Two small lamps on a robot vacuum's circuit board, about 1 mm high, have to show at one point on its top. Heights start at the board's upper face: a collar under the black ABS shell ends at 12.9 mm, and a 3.2 mm hole, chamfered 0.3 mm at its lower mouth, runs through it to the outer surface at 18.9 mm. The collar is 5.6 mm across at its end. The guide is fitted from below before the shell closes, carries no load beyond a passing fingertip, and is wiped with a damp cloth; 200,000 are needed a year.

The light has to cross 17.9 mm from lamp to surface, so a clear rod carries it. We mould it in polycarbonate, which is clear and tough enough for a 3 mm rod that is handled loose.

The rod is 16.9 mm long. It starts 2 mm above the board, about 1 mm clear of the lamps, and ends flush with the shell. In the hole it has 0.1 mm of play all round.

A flange, 5 mm across and 1.2 mm thick, stops against the collar's end and sets the height. It leaves a flat ring 0.6 mm wide for glue, hidden under the shell. Only the glue resists a push from above, which is enough for a fingertip on so small a face. Below the flange the rod tapers to 2.6 mm, so it draws from the mould.

The model, in FreeCAD:

```python
"""Light guide, at its height in the robot: z = 0 is the floor it drives on, and the board's upper face is at BOARD_TOP, 54.1 mm."""

import FreeCAD as App
import Part
from FreeCAD import Vector

RIB = 1.2
LEAD_IN = 0.3
HEIGHT = 73
BOARD_Z, BOARD_T = 52.5, 1.6
BOARD_TOP = BOARD_Z + BOARD_T
COLLAR_Z = 67
GUIDE_D, GUIDE_FLANGE, GUIDE_Z = 3, 1, BOARD_TOP + 2

r = GUIDE_D / 2
stem = Part.makeCone(r - 0.2, r, COLLAR_Z - RIB - GUIDE_Z, Vector(0, 0, GUIDE_Z))
collar = Part.makeCylinder(r + GUIDE_FLANGE, RIB, Vector(0, 0, COLLAR_Z - RIB))
head = Part.makeCylinder(r, HEIGHT - LEAD_IN - COLLAR_Z, Vector(0, 0, COLLAR_Z))
tip = Part.makeCone(r, r - LEAD_IN, LEAD_IN, Vector(0, 0, HEIGHT - LEAD_IN))
guide = stem.multiFuse([collar, head, tip]).removeSplitter()

result = guide
Part.show(result)
```
